A toy robot's motor drives its gear train through this gear, at 6:1. Distances run from the motor's front face along the shaft.
- Shaft: 2.0 mm, knurled, ending at 9.5 mm. The motor's nose reaches 1.7 mm.
- Mating wheel: acetal, 48 teeth, module 0.5, 20° pressure angle, face from 2.2 to 3.8 mm. Centres 14.15 mm, and 14.03 to 14.33 mm with all play.
- The gear passes through a 6.2 mm hole when the motor is fitted.
- Other gears pass 3.3 mm from the shaft's axis.
- 3 mN m at stall, about 6,100 rpm, greased, indoors.
- 60,000 a year.

A ratio of 6:1 on 48 teeth means eight teeth here. That few would be undercut at 20°, so the profile is shifted outward by 0.4 of the module. I stop the tips at a 2.6 mm radius, which passes the hole and stays 0.7 mm from the other gears. Deep roots, at 1.42 mm, give the wheel's tips room when the centres close up.

Nylon runs well on the acetal wheel, and at 60,000 a year it is moulded. Stall puts only 3 mN m / 2 mm = 1.5 N on the teeth.

The bore is 1.96 mm, a press fit on the knurl, and blind. It is 7.3 mm deep and stops on the shaft's end, so the teeth start at 9.5 - 7.3 = 2.2 mm. That is level with the wheel and 0.5 mm clear of the nose, without a gauge. A 0.7 mm floor makes the gear 8 mm long.

The model, in build123d:

```python
"""Pinion. z = 0 is its open end, 2.2 mm in front of the motor's front face, and +z points away from the motor."""

from functools import cache
from math import acos, cos, degrees, pi, radians, sin, tan
from build123d import *

LEAD_IN = 0.3
FLOAT = 0.2  # at each end of a gear
MODULE, PRESSURE, BACKLASH = 0.5, 20, 0.08
PINION_TEETH = 8
PINION_SHIFT, PINION_TIP_R, PINION_BORE, PINION_FLOOR = 0.4, 2.6, 1.96, 0.7  # pressed on the motor's knurled shaft until that bottoms
PINION_ROOT_R = 1.42
WHITE_HUB = 0.4
INNER_Z = 18  # the motor's front face, from the robot's centre plane
INNER_T = 1.6
WHITE_Z = INNER_Z + INNER_T + FLOAT
SHAFT_LENGTH = 9.5
PINION_Z = WHITE_Z + WHITE_HUB  # from the centre plane too: level with the mating (white) wheel, and clear of the motor's nose
PINION_LENGTH = INNER_Z + SHAFT_LENGTH + PINION_FLOOR - PINION_Z


def polar(r, angle):
    return (r * cos(radians(angle)), r * sin(radians(angle)))


@cache
def teeth(count, shift=0.0, tip_r=None, root_r=None, thinning=BACKLASH / 2, cone=0):
    """Involute outline with a tooth on +x. With cone, a section of a gear that is cut on that cone angle."""
    pressure = Vector(1, tan(radians(PRESSURE)) * cos(radians(cone))).normalized()
    pitch_r, depth = MODULE * count / 2, MODULE / cos(radians(cone))
    base_r = pitch_r * pressure.X
    root_r = root_r or pitch_r + MODULE * shift - 1.25 * depth
    tip_r = tip_r or pitch_r + MODULE * shift + depth
    thickness = MODULE * (pi / 2 + 2 * shift * pressure.Y / pressure.X) - thinning

    def involute(r):
        roll = acos(min(base_r / r, 1))
        return tan(roll) - roll

    def half(r):
        return degrees(thickness / (2 * pitch_r) + involute(pitch_r) - involute(r))

    start_r = root_r if cone else max(root_r, base_r)
    flank = [start_r, (start_r + tip_r) / 2, tip_r]
    with BuildSketch() as outline:
        with BuildLine():
            for k in range(count):
                at = 360 * k / count
                for way in (-1, 1):
                    ThreePointArc(*[polar(r, at + way * half(r)) for r in flank])
                    if start_r > root_r:
                        Line(polar(root_r, at + way * half(root_r)), polar(start_r, at + way * half(start_r)))
                Line(polar(tip_r, at - half(tip_r)), polar(tip_r, at + half(tip_r)))
                Line(polar(root_r, at + half(root_r)), polar(root_r, at + 360 / count - half(root_r)))
        make_face()
    return outline.sketch


def turned(*profile):
    """A solid of revolution about z, from (radius, z) corners."""
    with BuildPart() as body:
        with BuildSketch(Plane.XZ):
            Polygon(*profile, align=None)
        revolve(axis=Axis.Z)
    return body.part


def bore(d, mouth, end, lead=LEAD_IN, draft=0):
    """The room of a hole along z, with a lead-in at its mouth."""
    into = lead if end > mouth else -lead
    return turned((0, mouth), (d / 2 + lead, mouth), (d / 2, mouth + into), (d / 2 - abs(end - mouth) * tan(radians(draft)), end), (0, end))


@cache
def make_pinion():
    with BuildPart() as gear:
        extrude(teeth(PINION_TEETH, PINION_SHIFT, PINION_TIP_R, PINION_ROOT_R), amount=PINION_LENGTH)
        add(bore(PINION_BORE, 0, PINION_LENGTH - PINION_FLOOR, 0.15), mode=Mode.SUBTRACT)
    return gear.part


result = make_pinion()
```
